Please design the part that holds the forearm-roll motor in line with its reducer and clamps the reducer to the elbow housing.

Datum: the motor's mounting face, on the axis, with z toward the reducer. The motor has a 50 mm pilot, 3.5 mm high, and four M4 screws on a 70 mm circle at 45°. Its coupling is 26 mm across and turns from z = 12 onward. The reducer's flange is 107 mm across and lies from z = 24 to 36, against the housing at z = 36. Six M5 screws on a 96 mm circle, the first at 0°, pass through it into the housing.

The reducer's reaction peaks at 130 N m. The housing leaves a round space of 126 mm. Yearly need: 500.

Motor and reducer must share one axis, so both pilots are bored in one chucking. That makes this a turned part, from 6061-T6 bar, with its holes drilled on the mill and its outside painted.

The 50 mm bore centres the motor and clears the 26 mm coupling. A 107.04 mm recess fits over the reducer's flange. The cap ends at z = 35, 1 mm short of the housing, so the screws press on the reducer and never on the cap's rim.

At 5 kN each, the six M5 hold 6 × 5 × 0.15 × 48 = 216 N m by friction, against the 130 N m peak. Their heads sit in 8 mm deep counterbores, below the motor's face.

The outside diameter is 124 mm. It leaves 8.5 mm of wall round the flange and 1 mm to the housing. The outer corner has an 18 mm radius.

The part in build123d (millimetres):

```python
"""Roll cap."""

import math
from collections import namedtuple
from build123d import *

PITCH = {3: 0.5, 4: 0.7, 5: 0.8, 6: 1, 8: 1.25, 10: 1.5, 12: 1.75, 16: 2, 32: 1.5, 50: 3}
TAP_DRILL = {3: 2.5, 4: 3.3, 5: 4.2, 6: 5, 8: 6.8, 10: 8.5, 12: 10.2, 16: 14, 32: 30.5}
CLEAR = {3: 3.4, 4: 4.5, 5: 5.5, 6: 6.6, 8: 9, 10: 11, 12: 13.5, 16: 18}
LEAD_IN = 0.5
X, Y, Z = Vector(1, 0, 0), Vector(0, 1, 0), Vector(0, 0, 1)
ORIGIN = (0, 0, 0)
CUT = Mode.SUBTRACT


def at(point, out=Z, x=None):
    """A place at point whose z axis points along out."""
    return Location(Plane(point, x or (Y if abs(out.X) > 0.9 else X), out))


def rim(points):
    """Edges of a closed outline through (u, v) or (u, v, corner radius)."""
    corners = []
    for before, here, after in zip(points[-1:] + points[:-1], points, points[1:] + points[:1]):
        p = Vector(*here[:2])
        if len(here) == 2:
            corners.append([p])
            continue
        u, v = (Vector(*before[:2]) - p).normalized(), (Vector(*after[:2]) - p).normalized()
        half, r = math.acos(u.dot(v)) / 2, here[2]
        corners.append([p + u * (r / math.tan(half)), p + (u + v).normalized() * (r / math.sin(half) - r), p + v * (r / math.tan(half))])
    edges = []
    for corner, following in zip(corners, corners[1:] + corners[:1]):
        if len(corner) == 3:
            edges.append(Edge.make_three_point_arc(*corner))
        if (corner[-1] - following[0]).length > 1e-6:
            edges.append(Edge.make_line(corner[-1], following[0]))
    return edges


def outline(points, plane=Plane.XY):
    """A sketch through those points that faces the way of its plane."""
    points = list(points)
    if sum(a[0] * b[1] - a[1] * b[0] for a, b in zip(points, points[1:] + points[:1])) < 0:
        points.reverse()
    return plane * Face(Wire(rim(points)))


def oblong(u0, u1, v0, v1, radius=0):
    return [(u, v, radius) if radius else (u, v) for u, v in ((u0, v0), (u1, v0), (u1, v1), (u0, v1))]


def turned(profile, place=Location()):
    """A profile of (radius, z) revolved about the z axis of place."""
    return place * Solid.revolve(outline(profile, Plane.XZ), 360, Axis.Z)


def rod(d, z0, z1, place=Location(), bore=0):
    return turned(oblong(bore / 2, d / 2, z0, z1), place)


def prism(points, z0, z1, place=Location()):
    return place * Solid.extrude(outline(points, Plane.XY.offset(z0)), Z * (z1 - z0))


def circle(centre, out, pcd, angles, start=0):
    """Points on a pitch circle: a count, or the angles themselves."""
    angles = [start + 360 * k / angles for k in range(angles)] if isinstance(angles, int) else angles
    return [(at(centre, out) * Rot(0, 0, a) * Pos(pcd / 2, 0, 0)).position for a in angles]


Cut = namedtuple("Cut", "kind size depth out spots through", defaults=(False,))


def drilled(d, depth, out, spots):
    return Cut("drill", d, depth, out, spots, True)


def tapped(m, depth, out, spots, through=False):
    return Cut("tap", m, depth, out, spots, through)


def sunk(d, depth, out, spots):
    return Cut("sink", d, depth, out, spots)


def drill_of(cut):
    """Diameter and full depth of the drill that goes before a tap or reamer."""
    if cut.kind == "tap":
        return TAP_DRILL[cut.size], cut.depth + 3 * PITCH[cut.size]
    return cut.size - 0.2, cut.depth + 2


FACE_CORNER, DRILL_POINT = 10, 140


def cutter(cut):
    size, deep = cut.size, cut.depth
    if cut.kind == "face":
        return prism(oblong(-size[0] / 2, size[0] / 2, -size[1] / 2, size[1] / 2, FACE_CORNER), 0, deep) if isinstance(size, tuple) else rod(size, 0, deep)
    if cut.kind == "spigot":
        return rod(size[0], 0, deep, bore=size[1])
    r = size / 2
    if cut.kind == "bore":
        return turned([(0, 0), (r + LEAD_IN, 0), (r, -LEAD_IN), (r, -deep), (0, -deep)])
    if cut.kind in ("sink", "back") or cut.through:
        return rod(size, -deep, 0)
    core, full = drill_of(cut)
    return turned([(0, 0), (r, 0), (r, -deep), (core / 2, -deep), (core / 2, -full), (0, -full - core / 2 / math.tan(math.radians(DRILL_POINT / 2)))])


def machine(*cuts):
    """Takes the features off the part that is being built."""
    for kinds in (("face", "spigot"), ("bore", "sink", "back"), ("drill", "tap", "ream")):
        if tools := [at(p, cut.out) * cutter(cut) for cut in cuts if cut.kind in kinds for p in cut.spots]:
            add(tools, mode=CUT)


Servo = namedtuple("Servo", "frame flange pilot pcd screw stator brake encoder shaft reach")
J4_SERVO = Servo(60, 7, 50, 70, 4, 56, 30, 22, 14, 30)


def servo_screws(s, centre, out, depth, through=False):
    return tapped(s.screw, depth, out, circle(centre, out, s.pcd, 4, 45), through)


Wave = namedtuple("Wave", "flange thick body length output face pcd screw angles bolt_pcd bolt bolts")
J4_WAVE = Wave(107, 12, 86, 36, 64, 39, 96, 5, range(0, 360, 60), 52, 6, (0, 50, 130, 180, 230, 310))
ELBOW_BACK = 50
J4_WAVE_X, J4_MOTOR_X = ELBOW_BACK - J4_WAVE.thick, 14
CAP_SEAT, CAP_END, CAP_SINK = J4_WAVE_X - J4_MOTOR_X, ELBOW_BACK - J4_MOTOR_X - 1, 8
CAP_PROFILE = [(25.5, 0), (62, 0, 18), (62, CAP_END - 0.5), (61.5, CAP_END), (54, CAP_END), (53.52, CAP_END - 0.5), (53.52, CAP_SEAT), (25, CAP_SEAT), (25, 0.5)]
J4_MOTOR_THREADS = servo_screws(J4_SERVO, ORIGIN, -Z, 10)
CAP_CUTS = [sunk(10, CAP_SINK, -Z, circle(ORIGIN, Z, J4_WAVE.pcd, J4_WAVE.angles)), drilled(CLEAR[5], CAP_SEAT, -Z, circle(ORIGIN, Z, J4_WAVE.pcd, J4_WAVE.angles)), J4_MOTOR_THREADS]
profile = CAP_PROFILE
cuts = CAP_CUTS

with BuildPart() as part:
    revolve(outline(profile, Plane.XZ), Axis.Z)
    machine(*cuts)

result = part.part
```
